The top of a 305 x 255 mm robot cart is also its lid, five a year, and a 10 N potted plant stands on it and gets watered there. From the middle, x to the rear, the pot stands on a mat 165 x 140 mm centred at (-10, 0), with 3 mm ribs beneath at x = ±35. Two hinges bolt on with M3 at x = 139.5, y = ±52 and ±78. It carries a stop button (16 mm barrel, 23 mm rim), a rocker switch for a 19.4 x 13 mm opening in a 3 mm panel, two 5 mm upward photocells and a grommet for a 5.2 mm hole, through which the soil sensor's lead drops. The button's and switch's leads leave through the ribs 75 to 103 mm out on the +y side.

Water and a standing load decide this panel. The ribs carry the pot, so 3 mm MDF is enough, and the rocker's snaps need that thickness anyway. It is laser-cut and then varnished, because bare fibreboard swells. It covers the full 305 x 255 mm, so it rests on all four walls.

The controls go outside the mat, in line with the lead openings. The button's 16.2 mm hole is at (-56, 96), which keeps its rim 14.5 mm from the mat and its barrel ahead of the front rib. The switch is at (-8, 99), between the ribs.

The photocells sit diagonally on either side of the pot, at (-83, 88) and (58, -86), so that the cart can compare light from two sides. The soil lead's hole is near the hinges at (126, 36), where the lid moves least. Both kinds of hole are 5.2 mm.

The model, in CadQuery:

```python
"""Deck."""

import cadquery as cq

BOX_L, BOX_W, BOARD_T = 305, 255, 3
EYE_HOLE = 5.2
M3_CLEAR = 3.4
HINGE_Y = 65
KNUCKLE_D = 4
HINGE_HOLE_OUT, HINGE_HOLE_PITCH = 15, 26
HINGE_X = BOX_L / 2 + KNUCKLE_D / 2
BUTTON_AT = (-56, 96)
BUTTON_BARREL = 16
SWITCH_AT = (-8, 99)
SWITCH_CUT = (19.4, 13)
DECK_EYES = [(-83, 88), (58, -86)]
PROBE_HOLE_AT = (126, 36)
SIDES = (-1, 1)  # left, right
HINGE_BOLT_YS = [s * HINGE_Y + i * HINGE_HOLE_PITCH / 2 for s in SIDES for i in SIDES]
HINGE_BOLT_X = HINGE_X - HINGE_HOLE_OUT

deck = (
    cq.Workplane("XY")
    .rect(BOX_L, BOX_W)
    .pushPoints([BUTTON_AT])
    .circle(BUTTON_BARREL / 2 + 0.1)
    .pushPoints([SWITCH_AT])
    .rect(*SWITCH_CUT)
    .pushPoints([*DECK_EYES, PROBE_HOLE_AT])
    .circle(EYE_HOLE / 2)
    .pushPoints([(HINGE_BOLT_X, y) for y in HINGE_BOLT_YS])
    .circle(M3_CLEAR / 2)
    .extrude(BOARD_T)
)

result = deck
```
